Coins slide into a wooden robot over the top of its front wall, which is the part wanted here.

Datum: x from the robot's middle, z from the table.

- It stands between two side walls whose inner faces are at x = ±26.5. Each is 2.5 thick and has slots 8.5 × 2.7 at z = 39.6 and 66.3, and a hole for a 2.3 mm screw at z = 53.
- Below is the floor, top at z = 29.5, with slots 8.5 × 2.7 at x = ±16.
- Above, the hinged face rests on it at z = 76.5. The face's lip, 27 wide with 2 mm corners, hangs 4.5 lower in the same plane and must drop in freely.
- Coins up to 24.3 across pass over the top edge while the face is raised; the lower the edge there, the better.
- A palm on the head presses down with 100 N, shared with the side walls.
- 30,000 a year.

The panel fills the opening: 53 mm wide and 47 mm high, in 2.5 mm plywood cut by laser.

A notch in the top edge takes the face's lip with 0.4 mm to spare all round. It is 27.8 mm wide and 4.9 mm deep, so it also lowers the edge to z = 71.6 where the coins cross, and a 24.3 mm coin fits its width.

Four tabs at the sides and two below locate the panel in its neighbours' slots. Each is 8.5 mm wide, the same as its slot, so L-shaped slits 0.4 mm wide free a springy finger at each side of the tab. The fingers take up the scatter of the cut. One notch in each side edge, 1.8 mm wide and 4 mm deep, gives the 2.3 mm screw wood to bite on both sides.

CAD program (build123d, mm):

```python
"""Chest, drawn flat: X is the brief's x, Y is its height z above the table, and the thickness runs along Z, from the rear face to the front."""

from build123d import *

PLY = 2.5  # basswood craft plywood
TAB = 8.5
SLIT_ROOT, FINGER = 2.3, 2.4  # relief slits leave a springy finger at each side of a tab
SLIT = 0.4  # two passes of the beam wide
PILOT = 1.8
SCREW_SLOT = 4  # depth of the notch in a panel's edge that a screw bites into
LEAD_IN = 0.3
FLOOR_Z = 29.5
MOUTH_Z = 76.5
IN_X = 26.5
LIP_W, LIP_H, LIP_R, LIP_GAP = 27, 4.5, 2, 0.4
CHEST_TAB_Z, CHEST_SCREW_Z, CHEST_TAB_X = (39.6, 66.3), 53, 16
MIN, MID, MAX = Align.MIN, Align.CENTER, Align.MAX


def outline(*points):
    """A polygon; a third number rounds that corner."""
    with BuildSketch() as sketch:
        with BuildLine():
            Polyline(*[p[:2] for p in points], close=True)
        make_face()
        for x, y, radius in (p for p in points if len(p) == 3):
            fillet(sketch.vertices().sort_by_distance((x, y, 0))[0], radius)
    return sketch.sketch


def edge(x, y, facing):
    """A place on a panel's edge, with its Y pointing out of the panel."""
    return Location((x, y), {"up": 0, "left": 90, "down": 180, "right": -90}[facing])


def tab(width):
    """A tab with lead-in corners."""
    half = width / 2
    return outline((-half, 0), (half, 0), (half, PLY - LEAD_IN), (half - LEAD_IN, PLY), (LEAD_IN - half, PLY), (-half, PLY - LEAD_IN))


def tab_slits(width):
    """Two L-shaped slits that let a tab's sides give as it enters its slot."""
    with BuildSketch() as sketch:
        with Locations((width / 2 - FINGER, -SLIT_ROOT)):
            Rectangle(SLIT, SLIT_ROOT + PLY, align=(MIN, MIN))
            Rectangle(FINGER + SLIT, SLIT, align=(MIN, MIN))
        mirror(about=Plane.YZ)
    return sketch.sketch


def screw_notch():
    with BuildSketch() as sketch:
        Rectangle(PILOT, SCREW_SLOT, align=(MID, MAX))
    return sketch.sketch


def lip(grow):
    """The tongue under the face; grown, the notch in the chest."""
    half, low = LIP_W / 2 + grow, MOUTH_Z - LIP_H - grow
    return outline((-IN_X, MOUTH_Z + 1), (-IN_X, MOUTH_Z), (-half, MOUTH_Z, LIP_R), (-half, low, LIP_R),
                   (half, low, LIP_R), (half, MOUTH_Z, LIP_R), (IN_X, MOUTH_Z), (IN_X, MOUTH_Z + 1))


def both_sides(*heights):
    return [edge(x, z, facing) for z in heights for x, facing in ((IN_X, "right"), (-IN_X, "left"))]


with BuildPart() as part:
    with BuildSketch():
        with Locations((0, FLOOR_Z)):
            Rectangle(2 * IN_X, MOUTH_Z - FLOOR_Z, align=(MID, MIN))
        add(lip(LIP_GAP), mode=Mode.SUBTRACT)
        with Locations(*both_sides(*CHEST_TAB_Z), edge(CHEST_TAB_X, FLOOR_Z, "down"), edge(-CHEST_TAB_X, FLOOR_Z, "down")):
            add(tab(TAB))
            add(tab_slits(TAB), mode=Mode.SUBTRACT)
        with Locations(*both_sides(CHEST_SCREW_Z)):
            add(screw_notch(), mode=Mode.SUBTRACT)
    extrude(amount=PLY)

result = part.part
```
